A round trampoline bed, 3,166 mm in diameter, has to be cut on tables that are 2 m wide, so it will be sewn from more than one panel. This is the panel that people jump on. Most landings fall within half a metre of the middle. Side panels of the same cloth are joined to it with flat tapes sewn underneath, and a separate hem reinforces the whole round edge.

Sixty springs pull on that edge, with up to 400 N each when a 90 kg user bounces 1 m high. The bed must not hold water or trap air. It stays out in sun and frost. 20,000 a year.

The panel should put its seams as far from the feet as the table allows. I make it 1,860 mm wide, which leaves 140 mm of table for handling. The seams then lie 930 mm from the middle. Cutting the bed in two halves would fit the table too, but would run a seam through the landing spot.

The two long edges are straight, so the side panels join flat. The ends follow the bed's own 3,166 mm circle, so the hem runs on from panel to panel without a step.

Woven polypropylene, 0.5 mm thick, lets air and rain through and does not soak up water. Sun makes plain polypropylene brittle, so the cloth must be ordered in UV-stabilised yarn. It is cut hot, which seals the edges against fraying. At 150 mm from the middle the pull is 60 × 400 / (2π × 150) ≈ 25 N per mm of width, which a sample of the cloth must be shown to stand.

CAD program (CadQuery, mm):

```python
"""Bed centre."""

from math import cos, radians
import cadquery as cq

TUBE = 45  # rails and legs
RING_OUTSIDE = 3660
SPRING_WIRE = 3.2
SPRING_FITTED = 170
HOOK_EDGE = 7.5
V_WIRE = 5
V_SIDE = 27
V_BEND = 7.5
CLOTH = 0.5
BED_PANEL = 1860
HOOK_R = RING_OUTSIDE / 2 - TUBE + HOOK_EDGE
BAR_R = HOOK_R - SPRING_FITTED + (SPRING_WIRE + V_WIRE) / 2 - V_SIDE * cos(radians(30)) - 2 * V_BEND
BED_R = BAR_R - V_WIRE
radius = BED_R
middle = 0
width = BED_PANEL

panel = cq.Workplane("XY").center(0, middle).rect(3 * radius, width).extrude(CLOTH)

result = cq.Workplane("XY").circle(radius).extrude(CLOTH).intersect(panel)
```
